On a transformer coil, an aluminium tab is joined to one turn of the outer layer. Bind that turn, and hold the tab's foot down while an electrician tightens an M6 bolt on its tongue with 7 N·m about a vertical axis.

Datum: coil centre, at the height of that turn. The coil measures 144.4 × 259.8 mm with 39.2 mm corner radii. The foot is 20 mm wide, centred 20 mm left of the middle. Its outer face is 137.4 mm in front of centre, and it is flat from 13 mm below the turn to 13 mm above, where it bends out into the tongue.

Insulating sheets stand as close as 4.3 mm to the coil's sides. The hot spot reaches 220 °C. The coil is later dipped in varnish and baked. There are 12 such places in a unit, 4,800 a year.

Any metal strap round the coil would be a shorted turn, so the binding is resin-rich glass tape. It is wound taut while the coil is still on the mandrel, and cures with the varnish.

Five turns at 500 N build up 1.5 mm, well inside the 4.3 mm at the coil's sides. The tape runs straight from the tab's edges to the coil's corners, at about 29° on the near side and 9° on the far side. The weaker far edge is held by 5 × 500 × sin 9.2° = 400 N. Over the 20 mm foot that resists 8 N·m of tipping, just above the 7 N·m of the spanner. That is thin, so the cured joint is to be torque tested.

The band is 20 mm wide and centred 2.5 mm above the turn. Its upper edge then lies 0.5 mm below the start of the tab's bend, close to the load, and it still covers the turn.

The part in CadQuery (millimetres):

```python
"""Tap band."""

import math
import cadquery as cq

LEG_W = 70
STACK = 110
LINER_T = 1
WEDGE_GAP = 8
TUBE_T, SECONDARY_BUILD, BARRIER_T, PRIMARY_HALF = 2, 14, 1, 9
SHIELD_T = 0.2
LAP_STRIP_T = 0.5
SHIELD_STEP = SHIELD_T + LAP_STRIP_T
DUCT = 10  # at front and rear only; in the windows the layers lie on each other


def over(outline, build, duct=0):
    """The outline (half width, half depth, corner radius) after winding on a build and laying in a duct."""
    return outline[0] + build, outline[1] + build + duct, outline[2] + build


TUBE_IN = (LEG_W / 2 + 1, STACK / 2 + WEDGE_GAP, 3)
TUBE_OUT = over(TUBE_IN, TUBE_T)
SECONDARY_IN = over(TUBE_OUT, 0, DUCT)
SECONDARY_OUT = over(SECONDARY_IN, SECONDARY_BUILD)
BARRIER_IN = over(SECONDARY_OUT, 0, DUCT)
SHIELD_IN = over(BARRIER_IN, BARRIER_T)
SHIELD_OUT = over(SHIELD_IN, SHIELD_T)
PRIMARY_IN = over(SHIELD_OUT, BARRIER_T, SHIELD_STEP)
PRIMARY_MID = over(PRIMARY_IN, PRIMARY_HALF)
PRIMARY_OUT = over(PRIMARY_MID, PRIMARY_HALF, DUCT)
PACKER = (24, 2.5, 9)
LOOP_H = LINER_T + PACKER[1]
TAB_W = 20
TAB_T = 4
TAB_Y = -PRIMARY_OUT[1] - LOOP_H
TAP_BAND_W = 20
TAP_BAND_T = 1.5
TAP_X = 20


def landing(outline, point, side):
    """Where a taut tape from a point before an outline meets its left (-1) or right (1) front corner."""
    x, y, r = outline
    cx, cy = side * (x - r), r - y
    dx, dy = point[0] - cx, point[1] - cy
    angle = math.atan2(dy, dx) + side * math.acos(r / math.hypot(dx, dy))
    return cx + r * math.cos(angle), cy + r * math.sin(angle)


def make_tap_band():
    """Binds a tapped turn all round, and holds the foot of its tab down against the spanner. The tab lies toward -x.

    Origin at the coil's centre, halfway up the band: 2.5 above the middle of the turn.
    """
    x, y, r = PRIMARY_OUT
    left, right = ((s * TAB_W / 2 - TAP_X, TAB_Y - TAB_T) for s in (-1, 1))
    bound = (
        cq.Workplane("XY")
        .moveTo(*left)
        .lineTo(*right)
        .lineTo(*landing(PRIMARY_OUT, right, 1))
        .tangentArcPoint((x, r - y), relative=False)
        .lineTo(x, y - r)
        .tangentArcPoint((x - r, y), relative=False)
        .lineTo(r - x, y)
        .tangentArcPoint((-x, y - r), relative=False)
        .lineTo(-x, r - y)
        .tangentArcPoint(landing(PRIMARY_OUT, left, -1), relative=False)
        .close()
    )
    core = bound.extrude(TAP_BAND_W / 2, both=True)
    return bound.toPending().offset2D(TAP_BAND_T).extrude(TAP_BAND_W / 2, both=True).cut(core)


result = make_tap_band()
```
